Fourteen cables and hoses, a bundle 34 mm across, rise through the hollow slew reducer of a painting robot. The reducer's input shaft spins round them at up to 1,500 rpm. Keep the bundle off it. Solvent vapour of explosion group IIB can reach this space, so nothing here may build up a static charge.

Heights count up from the lower face of the reducer's output, which turns with the bundle. That face has three M5 threads on a radius of 52 mm, 13 deep, and a central opening of 78 mm in which the shaft runs. The shaft's bore is 50 mm, from 1 to 108 mm up. A pulley on it, with a bore of 56 mm, ends at 130 mm. Lines are pulled through from below during assembly and move a little with every swing. Yearly need: 150.

The guard has to turn with the lines, so it is screwed to the output's lower face and stands up inside the shaft without touching it.

The guard is of conductive, carbon-filled acetal, which is kind to cable jackets and turns cleanly from bar. The plain grade would miss the need on static: the lines rub it with every swing, and the bore alone has 188 cm² of surface, against the 100 cm² allowed for chargeable plastic in vapour of group IIB. The carbon brings the surface resistance far below the limit of 1 GΩ, which many grades sold as static-dissipative don't meet, and the charge drains through the flange into the bare steel of the earthed output. The tube is 48 mm outside, which leaves 1 mm all round in the 50 mm bore. Its own bore is 43 mm: 9 mm more than the bundle, with a wall of 2.5 mm. It reaches 134 mm up, 4 mm past the pulley, so no line can touch a spinning edge.

The flange is 118 mm across and 5 mm thick, with three 5.5 mm holes on the 52 mm radius. It also covers the open end of the shaft. The lower mouth has a 2.5 mm chamfer, as the lines are drawn in there, and the upper one 1 mm.

The model, in CadQuery:

```python
"""Guard tube."""

import cadquery as cq

CLEAR = {3: 3.4, 4: 4.5, 5: 5.5, 6: 6.6, 8: 9, 10: 11, 12: 13.5, 16: 18}
DRUM_H = 146
LID_T = 20
LID_TOP = DRUM_H + LID_T
TABLE_T = 25
TABLE_Z = LID_TOP + 5
SEAT_SUNK = 1
TABLE_TOP = TABLE_Z - SEAT_SUNK + TABLE_T
LARGE = dict(spigot=186, flange=220, case_r=102, carrier=160, bolt_r=63, bolts=12, grip=53, length=68)
INPUT_BORE = 50
WHEEL_WIDTH = 26
SLEW_WHEEL_Z = TABLE_TOP + 12

GUARD_LENGTH, GUARD_BORE, GUARD_FLANGE = SLEW_WHEEL_Z + WHEEL_WIDTH + 4 - (TABLE_Z - LARGE["length"]), 43, (118, 5)

# Keeps the harness off the spinning input shaft of the slew reducer
# Of conductive, carbon-filled acetal, earthed through its flange: plain acetal would charge as the lines rub it
guard = (
    cq.Workplane("XY")
    .circle(GUARD_FLANGE[0] / 2)
    .extrude(-GUARD_FLANGE[1])
    .faces(">Z")
    .workplane()
    .circle(INPUT_BORE / 2 - 1)
    .extrude(GUARD_LENGTH)
    .faces(">Z")
    .workplane()
    .hole(GUARD_BORE)
)
guard = guard.faces(">Z").edges(cq.selectors.RadiusNthSelector(0)).chamfer(1)
guard = guard.faces("<Z").edges(cq.selectors.RadiusNthSelector(0)).chamfer(2.5)
guard = (
    guard.copyWorkplane(cq.Workplane("XY"))
    .polarArray(52, 0, 360, 3)
    .hole(CLEAR[5], GUARD_FLANGE[1])
)

result = guard
```
